Please design the piece that joins a plastic disc to a stepper motor's shaft. It must carry 0.41 N·m when the disc jams, and mustn't work loose over months of starts and stops.

All distances are from the shaft's axis and the disc's back. The shaft is 5 mm (0 to 0.012 under) and passes right through to the disc. Its flat lies 2 mm from the axis and runs 14.5 mm back from the disc.

The disc's back carries a fork, 8 mm deep, with 11.05 mm between its jaws and inner corners of R1.5. Its end wall stands 9 mm from the axis, at 90° to the way the flat looks. An M3 screw with a nylon patch on its thread comes through that wall, 4 mm behind the disc, and reaches 4.4 mm past it. The jaw on the flat's side begins only 4 mm from the axis, toward the end wall.

The piece is fitted to the shaft first and must then pass through a 22.5 mm hole. 40 a year.

Plastic would creep under a set screw and let go, so this is aluminium, milled from square bar. The outline and bore are cut in one set-up, and the bore is reamed to 5.02 mm for a slip fit.

An M3 set screw bears on the flat through 3 mm of thread. At 0.4 N·m it presses with about 0.4 / (0.2 × 0.003) = 670 N. With a friction of 0.15 at the screw's tip and at the bore behind it, that holds 670 × 0.15 × 4.5 = 450 N·mm, before the flat itself helps. The short jaw leaves this screw free. Threadlocker keeps it from working loose; it must be cured and wiped before the disc goes on, because wet threadlocker can crack plastic.

The body is 11 mm wide and 8 mm long, which fills the fork with 0.05 mm of play. Its tongue ends at 9 mm, against the end wall, and the tongue's corners are cut 1.5 mm to stay clear of the fork's round ones. The disc's screw stops 2.1 mm short of the shaft. It goes in dry, and its nylon patch keeps it from working loose. The farthest corner is 9.9 mm from the axis, so the hub passes the 22.5 mm hole.

CAD program (build123d, mm):

```python
"""Hub. The shaft runs along z, and the disc's back lies on z = 0. The flat and the disc's slot look toward +y, and the fork's end wall stands toward +x"""

from build123d import *

THREAD = 3
FORK_CORNER = 1.5
HUB_W, HUB_L = 11, 8
TONGUE = 9  # from the axis: the hub passes through the 22.5 mm hole
HUB_CORNER, HUB_EDGE = FORK_CORNER, 0.3  # its cut corners stand clear of the fork's round ones
REAMED = 5.02  # slip fit on the 5 mm shaft, which is 0 to 0.012 under

with BuildPart() as hub:
    with BuildSketch() as outline:
        with Locations((TONGUE, 0)):
            Rectangle(TONGUE + HUB_W / 2, HUB_W, align=(Align.MAX, Align.CENTER))
        behind_slot, *corners = outline.vertices().sort_by_distance((-HUB_W, HUB_W, 0))
        chamfer(corners, HUB_CORNER)
        fillet(outline.vertices().sort_by_distance(behind_slot)[0], HUB_W / 2)
        Circle(REAMED / 2, mode=Mode.SUBTRACT)  # for the NEMA 17 shaft
    extrude(amount=-HUB_L)
    levels = hub.edges().group_by(Axis.Z)
    chamfer(levels[0] + levels[-1], HUB_EDGE)
    # M3 for the set screw, over the shaft's flat, and M3 for the disc's screw
    for plane, length in ((Plane.XZ, -HUB_W / 2), (Plane.YZ, TONGUE)):
        with BuildSketch(plane):
            with Locations((0, -HUB_L / 2)):
                Circle(THREAD / 2)
        extrude(amount=length, mode=Mode.SUBTRACT)

result = hub.part
```
